This carriage bears the lift of a wafer machine. Datum: the lift motor's axis at the rail blocks' top; x right, y aft, mm.

- Four blocks, 27 x 34.7, at x ±60, y -58 and 6; M3 threads on 20 x 15.
- Reach screw, 10 thick, at x 34, 18 up. Its nut has a 16 body and a 30 flange, which seats facing aft at y -66. Two springs on studs and two shoulder screws, 4 thick in 4.2 holes, join it, on a 16 square. The nut must find the screw's line itself.
- Lift motor, shaft up: 42.3 square, 34 long, 22 pilot, M3 on a 31 square. It may hang 12 below the datum.
- Two upright lift rails, 9 wide, 50 long, on y 34 at x ±55; M3 every 20.
- An M5 plunger switch, 12.5 above the reach screw, which the nut's flange presses.
- Two slotted switches for the lift, facing left at x -27, 13.5 and 22 up; each on two M3, 19 apart about y -14.5.
- A flag at x 62 and a cable chain's bracket at x -62, each on two M3, 14 apart about y -26.
- An M4 stop screw for the lift, from above, at x 10, y 29.
- The lift motor's lead, which comes from above at y -44 to a socket on the motor's front, below the datum.

In a jam the lift rails bear 36 N m together; the nut pushes with 150 N. Room: x ±80, 53 up. Yearly need: 60.

Three directions meet here: the reach rails, the reach screw and the lift. I mill the carriage from one piece of 6061, so that no joint can shift one against another.

The base is a plate 150 x 119 and 8 thick. A shoulder 1.5 high beneath it sets the left blocks in line; the right ones follow their rail.

The motor hangs in a 44 square room under a 4 thick shelf. Its mounting face is 24 up, so its end lies 10 below the datum. The tower's side walls are 5 thick and pass the screw with 2 to spare.

Two cheeks, 50 high and 15 thick, carry the lift rails in grooves 1 deep. Each takes 18 N m, and the 8 thick plate before it 18,000 / (26 x 8² / 6) = 65 MPa, which 6061 bears.

The nut's boss is 12 thick. Its 16.3 bore leaves the nut 0.3, but the shoulder screws in the flange's 4.2 holes let it use only 0.2 to find the screw's axis.

The part in CadQuery (millimetres):

```python
"""Carriage. A plate on the four blocks, with a boss for the reach nut, a tower for the lift motor and two cheeks for the lift rails."""

import cadquery as cq

PITCH = {2: 0.4, 3: 0.5, 4: 0.7, 5: 0.8, 6: 1, 8: 1, 10: 0.75}  # M8 and M10 are fine
CLEAR = {2: 2.4, 3: 3.4, 4: 4.5, 5: 5.5}
COUNTERBORE = {2: 4.3, 3: 6.2, 4: 7.6}
LEAD_IN = 0.5
BASE_Z, BASE_T = 5, 8
FLOOR = BASE_Z + BASE_T
RAIL_X = 60
RAIL_SEAT = 1
BLOCK_W = 27
BLOCK_L = 34.7
BLOCK_H = 13
BLOCK_HOLES = (20, 15)
RAIL_Z = FLOOR - RAIL_SEAT
SCREW_X = 34
SCREW_Z = 43
NUT_D = 16
NUT_HOLES = 16
NUT_FLOAT = 0.3  # the reach nut's play in its bore
RELEASE_SWITCH_R = 12.5
MOTOR_HOLES = 31
MOTOR_PILOT = 22
CARRIAGE_Z = RAIL_Z + BLOCK_H
CARRIAGE_X, CARRIAGE_Y, CARRIAGE_T, BLOCK_Y = 75, (-84, 35), 8, (-58, 6)
TOWER_X, TOWER_FRONT, TOWER_H, TOWER_SHELF, MOTOR_ROOM = 27, -29, 28, 4, 44
CHEEK_X, CHEEK_W, CHEEK_T, CHEEK_H = 55, 26, 15, 50
BOSS_Y, BOSS_W, BOSS_T, BOSS_HEAD, SHOULDER_W, SHOULDER_H = -66, 24, 12, 18, 12, 1.5
LIFT_RAIL_W = 9
LIFT_RAIL_PITCH = 20
LIFT_STOP_X = 10
LIFT_STOP_Y = 29
ARM_Y = (-14, 77)
WING_Y = -26
WING_SCREW_X = 62
WING_SCREW_Y = 7
LIFT_LEAD_HOLE = (0, -44)
BLOCK_SUNK = 3.2
FORK_HOLES = 19
FORK_Z = (13.5, 22)
FLAG_T = 1


def both(spots):
    """Each spot on the left and on the right."""
    return [(side * x, *rest) for x, *rest in spots for side in (-1, 1)]


def grid(x, y, w, d):
    return [(x + i * w / 2, y + k * d / 2) for i in (-1, 1) for k in (-1, 1)]


def tap(d, depth):
    """The cboreHole sizes of a blind thread: the core runs on below it."""
    return d - PITCH[d], d, depth, depth + 3 * PITCH[d]


BLOCKS = both([(RAIL_X, y) for y in BLOCK_Y])
BLOCK_SCREWS = [spot for x, y in BLOCKS for spot in grid(x, y, *BLOCK_HOLES)]
WING_SCREWS = [(WING_SCREW_X, WING_Y + side * WING_SCREW_Y) for side in (-1, 1)]
LIFT_FORK_Y = ARM_Y[0] - FLAG_T / 2
MOTOR_SCREWS = grid(0, 0, MOTOR_HOLES, MOTOR_HOLES)

front, rear = CARRIAGE_Y
axis = SCREW_Z - CARRIAGE_Z
NUT_PINS = grid(SCREW_X, axis, NUT_HOLES, NUT_HOLES)

plate = (
    cq.Workplane("XY")
    .pushPoints([(0, (front + rear) / 2)])
    .rect(2 * CARRIAGE_X, rear - front)
    .extrude(CARRIAGE_T)
    .edges("|Z and <Y")
    .fillet(6)
    .edges("|Z and >Y")
    .fillet(4)
)
tower = (
    cq.Workplane("XY")
    .pushPoints([(0, (TOWER_FRONT + rear) / 2)])
    .rect(2 * TOWER_X, rear - TOWER_FRONT)
    .extrude(TOWER_H)
    .edges("|Z and <Y")
    .fillet(1)
)
cheeks = (
    cq.Workplane("XY")
    .pushPoints(both([(CHEEK_X, rear - CHEEK_T / 2)]))
    .rect(CHEEK_W, CHEEK_T)
    .extrude(CHEEK_H)
)
boss = (
    cq.Workplane("XY")
    .pushPoints([(SCREW_X, BOSS_Y + BOSS_T / 2)])
    .rect(BOSS_W, BOSS_T)
    .extrude(axis + BOSS_HEAD)
)
# room for the nut's flange and its springs
nut_room = (
    cq.Workplane("XY")
    .pushPoints([(SCREW_X, (front + BOSS_Y) / 2)])
    .rect(BOSS_W, BOSS_Y - front)
    .extrude(CARRIAGE_T)
)
# the left blocks lie against this shoulder
shoulder = (
    cq.Workplane("XY")
    .pushPoints([(BLOCK_W / 2 - RAIL_X + SHOULDER_W / 2, sum(BLOCK_Y) / 2)])
    .rect(SHOULDER_W, BLOCK_Y[1] - BLOCK_Y[0] + BLOCK_L)
    .extrude(-SHOULDER_H)
    .edges("|Z")
    .fillet(2)
)
motor_room = (
    cq.Workplane("XY")
    .rect(MOTOR_ROOM, MOTOR_ROOM)
    .extrude(TOWER_H - TOWER_SHELF)
    .edges("|Z")
    .fillet(5.5)
)
rail_seats = (
    cq.Workplane("XY")
    .pushPoints(both([(CHEEK_X, rear)]))
    .rect(LIFT_RAIL_W + 0.04, 2 * RAIL_SEAT)
    .extrude(CHEEK_H)
)

part = (
    plate.union(tower)
    .union(cheeks)
    .union(boss)
    .cut(nut_room)
    .union(shoulder)
    .cut(motor_room)
    .cut(rail_seats)
)

# motor pilot, from under the shelf
part = (
    part.copyWorkplane(cq.Workplane("YX", origin=(0, 0, TOWER_H - TOWER_SHELF)))
    .pushPoints([(0, 0)])
    .cskHole(MOTOR_PILOT + 0.05, MOTOR_PILOT + 0.05 + 2 * LEAD_IN, 90, TOWER_SHELF)
)

# top of the tower
part = (
    part.copyWorkplane(cq.Workplane("XY", origin=(0, 0, TOWER_H)))
    .pushPoints(MOTOR_SCREWS)
    .hole(CLEAR[3], TOWER_SHELF)
    .pushPoints([(LIFT_STOP_X, LIFT_STOP_Y)])
    .cboreHole(*tap(4, 14))
)

# top of the plate
part = (
    part.copyWorkplane(cq.Workplane("XY", origin=(0, 0, CARRIAGE_T)))
    .pushPoints(BLOCK_SCREWS)
    .cboreHole(CLEAR[3], COUNTERBORE[3], BLOCK_SUNK, CARRIAGE_T)
    .pushPoints(both(WING_SCREWS))
    .hole(3, CARRIAGE_T)
    .pushPoints([LIFT_LEAD_HOLE])
    .cskHole(16, 16 + 2 * LEAD_IN, 90, CARRIAGE_T)
)

# front of the boss
part = (
    part.copyWorkplane(cq.Workplane("XZ", origin=(0, BOSS_Y, 0)))
    .pushPoints([(SCREW_X, axis)])
    .cskHole(NUT_D + NUT_FLOAT, NUT_D + NUT_FLOAT + 2 * LEAD_IN, 90, BOSS_T)
    .pushPoints(NUT_PINS)
    .cboreHole(*tap(3, 8.5))
    .pushPoints([(SCREW_X, axis + RELEASE_SWITCH_R)])
    .hole(5, BOSS_T)
)

# lift rail screws
part = (
    part.copyWorkplane(cq.Workplane("ZX", origin=(0, rear - RAIL_SEAT, CHEEK_H / 2)))
    .rarray(LIFT_RAIL_PITCH, 2 * CHEEK_X, 3, 2)
    .cboreHole(*tap(3, 8.5))
)

# lift fork screws, on the left of the tower
part = (
    part.copyWorkplane(cq.Workplane("ZY", origin=(-TOWER_X, 0, 0)))
    .pushPoints([(z, LIFT_FORK_Y - FORK_HOLES / 2) for z in FORK_Z])
    .cboreHole(*tap(3, 6))
    .pushPoints([(z, LIFT_FORK_Y + FORK_HOLES / 2) for z in FORK_Z])
    .hole(3, TOWER_X - MOTOR_ROOM / 2)
)

result = part
```
